Each drive wheel of a small tug hangs on a trailing arm that swings 2.3 degrees up and down. Design the arm's main member. Datum: wheel axle; x toward the tail, y up.

- Pivot: a 32 mm round boss, 60 long, with its axis at (-250, -29).
- At the axle, a gearbox lies on the inner face and a bearing housing on the outer. Both centre on 50 mm spigots, 3 and 6.5 deep, and share four M6 screws on a 70 mm circle.
- A spring bracket, 44 wide and 8 thick, joins the outer face, centred at (110, 0).
- Wheel load 405 N up; spring 240 N down; side grip of the tyre 243 N.
- The axle runs 75 above the floor; keep 20 clear of the floor.
- Left and right arms are needed, 400 a year in all.

Side grip sets the section, because it bends the arm in its thin direction. Just behind the pivot boss, 243 N x 229 mm = 56 N m acts on a section 46 mm high and 12 mm thick, which gives about 50 MPa. Plain S235 plate is enough, and at this thickness the two spigots keep 2.5 mm between them.

The outline follows the loads: a 45 mm radius round the axle, tapering to 21 mm round the pivot, and a tail 30 mm high that ends level with the spring bracket. The small pivot end stays 25 mm above the floor.

Laser cutting gives the profile in one step. The plate is flat with nothing on either face, so turning it over makes the other hand. The 50 mm bore locates both gearbox and housing, so it is finished by machining, with the arm held by its own bolt circle. The boss hole is 32.2 mm, which lets the boss slip in for welding.

The model, in CadQuery:

```python
"""Suspension arm. About the axle; it is flat, so it serves both sides."""

import math
import cadquery as cq

CLEAR = 25
WHEEL_D = 150
AXLE_Z = WHEEL_D / 2
ARM_T = 12
ARM_L = 250
ARM_TAIL = 132
ARM_HEAD_R, ARM_BELLY_R, ARM_TAIL_H = 21, 45, 30
PIVOT_Z = CLEAR + ARM_HEAD_R  # low and far ahead, so that pulling and braking change the wheel's load little
PILOT_D, GEAR_PCD = 50, 70
BOSS_D = 32
CLEARANCE = {3: 3.4, 4: 4.5, 5: 5.5, 6: 6.6, 8: 9, 10: 11}
SIDES = (-1, 1)


def sin(degrees):
    return math.sin(math.radians(degrees))


def cos(degrees):
    return math.cos(math.radians(degrees))


pivot = (-ARM_L, PIVOT_Z - AXLE_Z)
rise, taper, tail = math.degrees(math.atan2(-pivot[1], ARM_L)), math.degrees(math.asin((ARM_BELLY_R - ARM_HEAD_R) / math.hypot(*pivot))), 13

flanks = []
for s in SIDES:
    lean = -s * rise - taper
    middle = (lean + tail) / 2
    flanks.append([
        (pivot[0] + ARM_HEAD_R * sin(lean), pivot[1] + s * ARM_HEAD_R * cos(lean)),
        (ARM_BELLY_R * sin(lean), s * ARM_BELLY_R * cos(lean)),
        (ARM_BELLY_R * sin(middle), s * ARM_BELLY_R * cos(middle)),
        (ARM_BELLY_R * sin(tail), s * ARM_BELLY_R * cos(tail)),
        (ARM_TAIL, s * ARM_TAIL_H / 2),
    ])
low, high = flanks

blank = (
    cq.Workplane("XY")
    .moveTo(*low[0])
    .lineTo(*low[1])
    .threePointArc(low[2], low[3])
    .lineTo(*low[4])
    .lineTo(*high[4])
    .lineTo(*high[3])
    .threePointArc(high[2], high[1])
    .lineTo(*high[0])
    .threePointArc((pivot[0] - ARM_HEAD_R, pivot[1]), low[0])
    .close()
    .extrude(ARM_T)
    .edges("|Z and >X")
    .fillet(5)
)

arm = (
    blank.faces(">Z")
    .workplane(origin=(0, 0, 0))
    .hole(PILOT_D)
    .pushPoints([pivot])
    .hole(BOSS_D + 0.2)
    .polarArray(GEAR_PCD / 2, 45, 360, 4)
    .hole(CLEARANCE[6])
)

result = arm
```
